People lift our folded golf trolley, about 20 kg, into a car boot by a soft handle on top. Please design that handle.

It hangs on the mast's M6 pivot bolt, which runs across the trolley through a steel bracket 37 mm wide. The bracket's top is 10 mm above the bolt. On each side the bolt carries a spacer 12 mm in diameter and 1.6 mm thick, between two 18 mm washers. The inner washers' outer faces are 40.3 mm apart.

The handle stands upright for lifting and should stay where it's put. Before the mast swings up, the owner lays it back into a groove in the body, 46.6 mm wide at its narrowest. There it slopes down by 23° and lies round the frame's spine, 40 mm wide, and the foot of the raised mast, which is 30.5 mm wide and ends 97 mm behind the bolt and 42 mm below it. Upright, it may reach 190 mm above the bolt. Allow for a jerk of twice the weight. It will meet sun, rain and sweaty hands. We need 3,000 a year.

A flexible loop can be laid into the groove and doesn't knock on the body, so I mould it in TPU. It takes a black, UV-stabilised polyether grade of about 95 Shore A, for sun, rain and sweat; polyester grades weaken in the wet. It comes out as a finished loop, with no sewn or riveted ends to fail.

The band is 30 mm wide and 2 mm thick. Inside it measures 40.4 mm across, to pass the washers; outside it is 44.4 mm, to fit the groove. The top reaches 111 mm above the bolt, so that the loop goes round the mast's foot when laid back, and leaves 99 mm clear over the bracket. The groove keeps the loop narrow, so as moulded only two fingers, about 20 mm each, fit side by side under its top. A whole hand has to spread it. Of the 223 mm of free band inside the loop, four fingers take 85 + 2 × 20 = 125 mm, and the 49 mm left on each side slant down to the washers at 27°. So the hand goes in, but the band squeezes it.

Each end has a 12 mm eye for the spacer, drilled after moulding. The spacer is thinner than the band, so the washers pinch the band by up to 0.4 mm, and friction holds it where it is put.

Draft thins the band to about 1.8 mm beside the eyes. A jerk of 400 N pulls on the two sections there, 2 × 18 × 1.8 = 65 mm², with about 6 MPa, or 7 MPa when a whole hand slants the band, which is low for TPU.

The part in CadQuery (millimetres):

```python
"""Carrying strap."""

import math
import cadquery as cq

STRAP_W = 30
STRAP_T = 2
STRAP_IN = 20.2
STRAP_RISE = 89
STRAP_EYE = 12


def slope(height, degrees):
    return abs(height) * math.tan(math.radians(degrees))


def outline(half, foot, inset, height):
    """An arch-topped wire in XZ, drawn in by inset."""
    side, base, top = half - inset, foot + inset, STRAP_RISE + half - inset
    radius = half - 0.2 - inset
    bend = radius * (1 - math.sqrt(0.5))
    return (
        cq.Workplane("XZ", origin=(0, -height, 0))
        .moveTo(-side, base)
        .lineTo(side, base)
        .lineTo(side, top - radius)
        .threePointArc((side - bend, top - bend), (side - radius, top))
        .lineTo(radius - side, top)
        .threePointArc((bend - side, top - bend), (-side, top - radius))
        .close()
        .val()
    )


def taper(half, foot, *levels):
    """A drafted extrusion of one outline through levels (height, inset)."""
    wires = [outline(half, foot, inset, height) for height, inset in levels]
    return cq.Workplane(obj=cq.Solid.makeLoft(wires, True))


def both_ways(height, draft):
    """Levels that lean in from a parting at y = 0."""
    lean = math.copysign(slope(height, abs(draft)), draft)
    return (-height, lean), (0, 0), (height, lean)


def strap_moulding():
    out, edge = STRAP_IN + STRAP_T, STRAP_W / 2
    outside = taper(out, -STRAP_W, *both_ways(edge, 0.6))
    inside = taper(STRAP_IN, -2 * STRAP_W, *both_ways(edge, -0.6))
    ends = (
        cq.Workplane("XY", origin=(0, 0, 0.5 - edge))
        .box(60, 2 * (edge + 0.1), 2 * STRAP_RISE + edge - 0.5, centered=(True, True, False))
        .edges("|X")
        .edges("<Z")
        .fillet(14.5)
    )
    return outside.cut(inside).intersect(ends)


eyes = cq.Workplane("YZ").circle(STRAP_EYE / 2).extrude(STRAP_W, both=True)
strap = strap_moulding().cut(eyes)

result = strap
```
